The upper body of a guide robot stands on one horizontal plate. Datum: the robot's axis, y rearward.

Below: four 20 mm columns with M6 threads at (±150, −70) and (±140, 120). Above: two mast posts, M5 threads at (±110, 120) and (±110, 140); two side braces with 5.5 mm holes at (±134, −100), (±134, −70) and (±134, −40).

The shell round it has an oval inner wall: x ±270, y −261 to 266. Leads and air need a wide way up the middle. Grommets for 30 mm holes go at (±75, 172), a thin lead at (0, 250). Screws below must stay reachable at (−122, −25), (−122, 85), (−22, −25), (−22, 85), (40, −20), (40, 80), (110, −20), (110, 80), (±52, −144) and (±52, −200).

A blow on the robot's back puts 390 N on a column. The underside can be seen, and a hand can reach the plate's edges through the open slot under the shell. 300 a year.

Mast and braces land close to the columns, so the plate bends only over short arms. At the rear it is 32 mm, from the mast post's middle to the column: 390 N × 32 mm over a 60 mm strip of 4.76 mm plate gives about 55 MPa, safe for 5052-H32. A flat plate is enough, laser cut and anodised black, as it is seen from below. Left as the laser cuts them, its edges would be sharp and could cut a hand that reaches in, so outline, windows and holes are all broken by 0.3 mm on both faces before anodising. The model leaves this out; a note on the drawing orders it.

Its outline follows the shell with 2 mm of clearance. A window of 200 × 254 mm with 30 mm corners opens the middle for leads and air; two more, 56 × 160 mm, lie at the sides.

Columns get 6.6 mm holes and mast posts 5.5 mm, since their threads are in the posts. The braces have plain holes, so here the plate is tapped M4 and needs no nuts below. Six 10 mm holes let a screwdriver reach the hidden screws. Two 30 mm holes take the grommets, and a 6 mm one the thin lead.

CAD program (build123d, mm):

```python
"""Body floor."""

import functools
import math
from build123d import *

BASE_T = 7.94  # steel base plate; it keeps the centre of mass low
PLATE = 4.76  # deck and body floor
EDGE_BREAK = 0.3  # on all cut edges, both faces, before anodising, as a hand reaches them through the slot; not drawn
WALL = 3  # formed shells
CLEAR = {3: 3.4, 4: 4.5, 5: 5.5, 6: 6.6}
BODY_Y, BODY_Z, BODY_LEAN = -40, 294, 11  # foot and lean of the body's axis; the seam lies in its plane
DRAFT = 2
BODY_ROWS = [
    (-70, 272, 220, 324, 2.21), (20, 273, 223, 308, 2.48), (110, 267, 245, 298, 2.69), (200, 257, 277, 291, 2.79),
    (290, 248, 311, 284, 2.82), (380, 241, 344, 275, 2.86), (470, 238, 372, 263, 2.88), (555, 235, 384, 248, 2.85),
    (630, 233, 378, 232, 2.79), (700, 229, 353, 212, 2.7), (760, 222, 312, 190, 2.58), (810, 213, 262, 168, 2.47),
    (850, 201, 210, 146, 2.35), (885, 182, 158, 123, 2.18), (912, 159, 115, 101, 2.03), (933, 132, 83, 81, 1.95),
    (948, 104, 59, 63, 1.9), (958, 79, 41, 47, 1.9), (964, 57, 28, 34, 1.9), (968, 36, 16, 20, 1.9), (970, 16, 6, 8, 1.9)]
BACK_FULLNESS = 2.3
LED_R = 250
LED_WAY = 6
CASTOR_H = 61
FLOOR_WINDOW, FLOOR_WINDOW_AT = (56, 160, 20), (188, 20)
DECK_POST = 164
BODY_POST = 57
BASE_TOP = CASTOR_H + BASE_T
DECK_Z = BASE_TOP + DECK_POST
DECK_TOP = DECK_Z + PLATE
FLOOR_Z = DECK_TOP + BODY_POST
FLOOR_GAP = 2
LIDAR_Y = -172
WAY_D, DRIVER_WAY = 30, 10  # grommeted cable ways, and holes for a screwdriver


def corners(x, y):
    return [(i * x, j * y) for i in (-1, 1) for j in (-1, 1)]


def pair(x, y):
    return [(-x, y), (x, y)]


def around(centres, holes):
    return [(x + u, y + v) for x, y in centres for u, v in holes]


BODY_POSTS = pair(150, -70) + pair(140, 120)
PERCH_HOLES = corners(52, 28)
PERCH_SCREWS = around([(0, LIDAR_Y)], PERCH_HOLES)
REAR_WAYS = pair(75, 172)
CONTROL_AT = (-72, 30)
CONTROL_HOLES = corners(50, 55)
NAV_AT = (75, 30)
NAV_HOLES = corners(35, 50)
MAST_X = 110
MAST_Y = 130
CORE_Y = (-10, 10)
FOOT_SCREW_X = 134
FOOT_SCREWS = [(s * FOOT_SCREW_X, y) for s in (-1, 1) for y in (-100, -70, -40)]
BODY = Location((0, BODY_Y, BODY_Z), (-BODY_LEAN, 0, 0))


def oval_point(half, depth, fullness, angle, draft=0):
    c, s = math.cos(angle), math.sin(angle)
    r = (abs(c) ** fullness + abs(s) ** fullness) ** (-1 / fullness)
    return (half - abs(depth * r * s) * math.tan(math.radians(draft))) * r * c, depth * r * s


def inward(net, wall):
    """The net of points one wall inside the given one, whose rows rise and run anticlockwise."""
    def at(i, j):
        return net[min(max(i, 0), len(net) - 1)][min(max(j, 0), len(net[0]) - 1)]

    def along(a, b, c):
        p, q = b - a, c - b
        return p + q if min(p.length, q.length) < 1e-9 else p * (q.length / p.length) + q * (p.length / q.length)

    return [[p - along(at(i, j - 1), p, at(i, j + 1)).cross(along(at(i - 1, j), p, at(i + 1, j))).normalized() * wall
             for j, p in enumerate(row)] for i, row in enumerate(net)]


@functools.cache
def half_body(side, wall=0):
    """The capsule before (-1) or behind (+1) the seam, in the body's frame; with a wall, the room inside it."""
    net = []
    for w, half, front, back, fullness in BODY_ROWS:
        depth, n = (front, fullness) if side < 0 else (back, min(fullness, BACK_FULLNESS))
        net.append([Vector(side * x, side * y, w) for x, y in (oval_point(half, depth, n, math.pi * k / 24, DRAFT) for k in range(25))])
    if wall:
        net = inward(net, wall)
        for row in (net[0], net[-1]):
            level = sum(p.Z for p in row) / len(row)
            row[:] = [Vector(p.X, p.Y, level) for p in row]
    sections = []
    for row in net:
        row = [Vector(row[0].X, 0, row[0].Z), *row[1:-1], Vector(row[-1].X, 0, row[-1].Z)]
        sections.append(Wire([Edge.make_spline(row, parameters=list(range(len(row)))), Edge.make_line(row[-1], row[0])]))
    return Solid.make_loft(sections)


def holes(*groups):
    """A sketch of round holes from (diameter, centres) groups."""
    with BuildSketch() as sketch:
        for d, centres in groups:
            with Locations(*centres):
                Circle(d / 2)
    return sketch.sketch


MAST_FEET = [(x, y + c) for x, y in pair(MAST_X, MAST_Y) for c in CORE_Y]


def at(points, z, frame=Location(), turn=Location()):
    return [frame * Pos(x, y, z) * turn for x, y in points]


level = FLOOR_Z + PLATE / 2
halves = [Pos(0, 0, -level) * section(BODY * half_body(side, WALL + FLOOR_GAP), Plane.XY.offset(level)) for side in (-1, 1)]
with BuildPart() as floor:
    with BuildSketch():
        add(halves)
        with Locations((0, -33)):
            RectangleRounded(200, 254, 30, mode=Mode.SUBTRACT)  # for air, leads, and what stands on the deck
        with Locations(*pair(*FLOOR_WINDOW_AT)):
            RectangleRounded(*FLOOR_WINDOW, mode=Mode.SUBTRACT)
        hidden = [(x, y) for x, y in around([CONTROL_AT], CONTROL_HOLES) + around([NAV_AT], NAV_HOLES) + PERCH_SCREWS if abs(x) > 100 or y < LIDAR_Y]
        add(holes((CLEAR[6], BODY_POSTS), (CLEAR[5], MAST_FEET), (4, FOOT_SCREWS), (WAY_D, REAR_WAYS), (LED_WAY, [(0, LED_R)]), (DRIVER_WAY, hidden)),
            mode=Mode.SUBTRACT)
    extrude(amount=PLATE)

result = floor.part
```
